After each squeeze, the jaws of a hand punch must open by themselves. The spring sits inside its two crossing levers and pushes their tails apart.

- Datum: the levers' pivot, a 7 mm pin.
- Room round the pin: 10 mm between the inner lever's walls.
- The tails are channels that run back from the pivot, 31° apart when shut and 41° when open. The inner faces of their backs lie 11.7 and 14.4 mm to the outside of lines through the pivot. Bends of 4 mm inside radius join the backs to the walls.
- The spring may bear on those backs up to 40 mm behind the pivot.
- Torque on the levers: at least 0.4 Nm when open and no more than 2 Nm when shut.
- It must go in slack, with the levers spread beyond their open position.
- Dry indoor use; 100,000 a year.

The levers turn about a pin, so a torsion coil round that pin needs no other mounting. It is 2.4 mm spring wire, wound on a wire former, stress relieved and blackened.

The mean coil radius is 5.4 mm, which leaves an 8.4 mm bore round the 7 mm pin. The coil has 2.36 turns at 2.5 mm pitch and is 8.3 mm high, inside the 10 mm between the walls.

Two straight legs, about 36 mm long, run back and bear on the tails' backs 35 mm behind the pivot.

With the legs counted, the rate is about 56 Nmm per degree. The spring is slack with the levers spread 22° beyond shut. Shut, it therefore gives 22 x 56 = 1.2 Nm; open, 12 x 56 = 0.7 Nm. At 1.2 Nm the wire carries about 910 MPa in bending.

The model, in CadQuery:

```python
"""Return spring, drawn loaded, as it lies with the levers shut. It is wound with its legs 22 degrees wider apart."""

from math import asin, atan2, cos, degrees, radians, sin, sqrt
import cadquery as cq

SHEET, BEND_R = 2, 4
NARROW = 14
ANVIL_LEAN = 22
ANVIL_LEVER = cq.Location((0, 0, 0), (0, 0, 1), ANVIL_LEAN)
TAIL_BACK = 13.7
TURRET_LEVER = cq.Location((0, 0, 0), (0, 0, 1), -9)
TURRET_BACK = -16.4
TURRET_KNEE = TURRET_BACK + BEND_R + SHEET
SPRING_WIRE, SPRING_R, SPRING_PITCH, SPRING_COILS, SPRING_LEG = 2.4, 5.4, 2.5, 2, 35


def spring_shape():
    """The heading of the first leg toward the coil, its length, the angle wound, and the second leg's length."""
    off_flat = (SPRING_COILS + 0.37) * SPRING_PITCH / 2 - (NARROW / 2 - SHEET - BEND_R)
    places = [ANVIL_LEVER * cq.Location((TAIL_BACK - SHEET - SPRING_WIRE / 2, -SPRING_LEG, 0)),
              TURRET_LEVER * cq.Location((TURRET_KNEE - sqrt((BEND_R - SPRING_WIRE / 2) ** 2 - off_flat**2), -SPRING_LEG, 0))]
    tips = [cq.Vector(place.toTuple()[0]) for place in places]
    first, second = (degrees(atan2(tip.y, tip.x) + way * asin(SPRING_R / tip.Length)) % 360 for tip, way in zip(tips, (-1, 1)))
    legs = [sqrt(tip.Length**2 - SPRING_R**2) for tip in tips]
    return first - 180, legs[0], 360 * SPRING_COILS + second - first + 180, legs[1]


def spring_path():
    heading, first, wound, second = spring_shape()
    high = SPRING_PITCH * wound / 360
    helix = cq.Wire.makeHelix(SPRING_PITCH, high, SPRING_R).Edges()[0]
    coil = helix.moved(cq.Location((0, 0, -high / 2), (0, 0, 1), heading - 90))
    ways = [cq.Vector(cos(radians(angle)), sin(radians(angle)), 0) for angle in (heading, heading + wound)]
    start, end = coil.startPoint(), coil.endPoint()
    return [cq.Edge.makeLine(start - ways[0] * first, start), coil, cq.Edge.makeLine(end, end + ways[1] * second)]


path = spring_path()
spring = (
    cq.Workplane(cq.Plane(path[0].startPoint(), normal=path[0].tangentAt(0)))
    .circle(SPRING_WIRE / 2)
    .sweep(cq.Wire.assembleEdges(path), isFrenet=False, transition="transformed")
)

result = spring
```
